Two of these hold a glowing steel billet by its ends while a robot carries it to a forging press.

- The billet weighs 10 kg, is 80 mm across and 240 mm long. Leave at least 10 mm in all for entry.
- The fingers' inner faces are 370 mm apart when open and could close to 330 mm.
- Each finger has two 6.6 mm holes, 22 mm apart. On each hole sits a ceramic spacer, 16 mm across and 6 mm thick, to keep heat from the finger. M6 screws come through and reach 9 mm past the spacers.
- Grip force up to 1,020 N, 900 N in normal use. Swinging and weight together pull the billet sideways with 260 N.
- Scale on the billet; contact with hot steel in every cycle.
- 1,000 a year.

The length follows from the billet. With 370 mm between open fingers, less two spacers and two jaws of 52 mm, the gap is 254 mm, which leaves 14 mm for entry. The jaws could close to 214 mm, so they always meet a 240 mm billet before the stroke ends.

Hot steel would ruin aluminium here, so the jaw is 42CrMo4. A block of 40 × 24 × 52 mm is sawn from flat bar, tapped, grooved, tumbled and blackened.

Three grooves, 6 mm wide and 2 mm deep, run right across the face, so loose scale has somewhere to go. About 530 mm² of land remains, pressed with some 2 MPa. At a friction of 0.3 the pair holds 2 × 0.3 × 900 = 540 N, twice what the swing asks.

The two M6 threads are 12 mm deep. On the finger's side the jaw touches only the spacers and screws.

CAD program (OpenSCAD, mm):

```openscad
/* Jaw. */

$fn = 96;

JAW_SIZE = [40, 24, 52];
JAW_SCREWS = [-11, 11];
SCREW_D = 6;
SCREW_PITCH = 1;
SCREW_DEPTH = 12;  // of the thread
GROOVES = [-11, 0, 11];
GROOVE_SIZE = [6, 34, 2];
eps = 0.01;

// A tapped hole that goes up from z = 0. depth: of the thread
module tapped_hole(d, pitch, depth) {
    r = d / 2;
    core = (d - pitch) / 2;
    drilled = depth + 3 * pitch;
    rotate_extrude()
        polygon([
            [0, -eps], [r, -eps], [r, depth], [core, depth],
            [core, drilled], [0, drilled + core * tan(20)]
        ]);
}

difference() {
    translate([-JAW_SIZE[0] / 2, -JAW_SIZE[1] / 2, 0])
        cube(JAW_SIZE);

    // jaw screws
    for (x = JAW_SCREWS)
        translate([x, 0, 0])
            tapped_hole(SCREW_D, SCREW_PITCH, SCREW_DEPTH);

    // grip grooves
    for (x = GROOVES)
        translate([x - GROOVE_SIZE[0] / 2, -GROOVE_SIZE[1] / 2, JAW_SIZE[2] - GROOVE_SIZE[2]])
            cube(GROOVE_SIZE + [0, 0, eps]);
}
```
